Mount for a 14-inch touch monitor on the side of a driverless truck, 300 a year.

All positions are from the monitor's centre, u towards the truck's nose and v up. The monitor has VESA 100 threads (M4, at ±50, ±50) and two plugs, 12 mm thick, that point backwards at u = -60, v ±12. A plastic cover goes round it, 360 × 260 mm with corners of radius 16; its 4.5 mm screw holes are at (±168, ±116).

The truck's steel side panel, 4 mm thick, lies flat behind, but ends at u = +3. Inside, it is welded to a wall at u = -99 and is free from there to its edge. Past that there is only a thin plastic cover, which must carry nothing. The panel has 5.5 mm holes at u = -78 and -38, v ±80, reached from inside the truck, and 16 mm holes for the plugs. People will press the screen's outer edge with up to 100 N, and it should not feel loose.

Half the monitor hangs past the steel panel, so stiffness decides the thickness. A press of 100 N at the edge acts 177 mm beyond the panel. A 6 mm steel plate, 260 high, gives way by about 0.2 mm there; at 3 mm it would be 1.5, which a finger feels.

The panel gives way too. Taken 260 high as well, it bends alone from the wall to the first screws, which adds 0.5 mm at the screen's edge, and together with the plate from there to its own edge, which adds 0.3. That makes about 1 mm in all, which a finger also feels, and a thicker plate would cure little of it. Before trucks are built, the panel needs two 4 mm steel gussets inside, at v ±45, reaching 100 mm along the panel and 50 mm along the wall.

The plate is laser-cut from S235 to the cover's outline, 360 × 260 mm, and closes the cover from behind. Its back must lie flat on the panel, so the monitor's four M4 screws go in from behind with countersunk heads. The monitor is therefore mounted on the bench, before the plate goes on the truck.

Four M5 threads take the screws from inside the truck, and four M4 threads at the corners take the cover's. With threads in the plate, no loose nuts are needed. Two 16 mm holes let the plugs through in line with the panel's.

The model, in CadQuery:

```python
"""Screen plate."""

import cadquery as cq

SIDES = (-1, 1)  # both ways from the centre
CLEAR = {3: 3.4, 4: 4.5, 5: 5.5, 6: 6.6, 8: 9, 10: 11, 12: 13.5, 16: 16.3, 20: 21, 22: 22.3}  # holes that threads pass through
SCREEN = (360, 260)
SCREEN_R = 16
SCREEN_T = 6
SCREEN_SCREWS = [(a * 168, b * 116) for a in SIDES for b in SIDES]
SCREEN_MOUNT = [(x, z) for x in (-78, -38) for z in (-80, 80)]
VESA = [(a * 50, b * 50) for a in SIDES for b in SIDES]  # VESA 100
SCREEN_LEADS = [(-60, 12), (-60, -12)]  # video and touch, supply


def sunk_hole(part, d):
    """For ISO 10642 screws whose heads lie at the part's current points."""
    return part.cskHole(CLEAR[d], 2 * (1.12 * d + 0.1), 90)


plate = (
    cq.Workplane("XY")
    .box(*SCREEN, SCREEN_T, centered=(True, True, False))
    .edges("|Z")
    .fillet(SCREEN_R)
    .faces(">Z")
    .workplane(origin=(0, 0, 0))
    .pushPoints(SCREEN_SCREWS)
    .hole(4)
    .pushPoints(SCREEN_MOUNT)
    .hole(5)
    .pushPoints(SCREEN_LEADS)
    .hole(16)
)
plate = sunk_hole(plate.faces("<Z").workplane(origin=(0, 0, 0)).pushPoints(VESA), 4)

result = plate
```
